We need a disc that stops a toothed belt from running off its pulley. One goes on each side of four pulleys in the robot's wrist, so it's 12,000 a year, and both sides should use the same part.

The pulley is 64.8 mm across its teeth and 22 mm wide. The belt is 20 mm wide, and its back stands 2.4 mm above the teeth. The shaft is 18 mm in diameter. Its 6 mm key is already in place when the inner disc goes on; it stands 2.5 mm proud and ends short of both discs.

The disc is clamped between the pulley and either a 20 mm shaft shoulder or a 22 mm washer. There is 1.5 mm for it on each side. It only feels the belt's edge rubbing, at up to 2,730 rpm, under a closed cover.

A flat disc is enough, since the belt only brushes it. I cut it by laser from 1.5 mm DC01 sheet, which fills the space given. Tumbling takes the sharp edge off, so it doesn't shave the belt. Zinc plating stops rust.

The belt's back runs at 64.8 + 2 × 2.4 = 69.6 mm. The disc is 71 mm across, so it stands 0.7 mm above the belt all round.

The bore is 18.2 mm, an easy fit on the shaft that still leaves metal under the 20 mm shoulder. A notch, 6.4 mm wide and reaching 12 mm from the centre, lets the inner disc slide over the key, whose top is at 11.5 mm. The key ends before the disc's final place, so clamping alone turns it with the pulley. The outer disc doesn't need the notch, but one part then serves both sides.

The model, in CadQuery:

```python
"""Belt guide."""

import cadquery as cq

KEY_WIDTH = 6
KEYWAY_DEPTH = 2.8
PULLEY_BORE = 18
GUIDE, GUIDE_DISC = 1.5, 71  # a steel disc is clamped to each side of a wrist pulley


def sleeve(bore, outside, start, end):
    return cq.Workplane("XY", origin=(0, 0, start)).circle(outside / 2).circle(bore / 2).extrude(end - start)


def keyway(width, reach, start, end):
    return cq.Workplane("XY", origin=(0, 0, start)).center(reach / 2, 0).rect(reach, width).extrude(end - start)


part = sleeve(PULLEY_BORE + 0.2, GUIDE_DISC, 0, GUIDE)
part = part.cut(keyway(KEY_WIDTH + 0.4, PULLEY_BORE / 2 + KEYWAY_DEPTH + 0.2, 0, GUIDE))

result = part
```
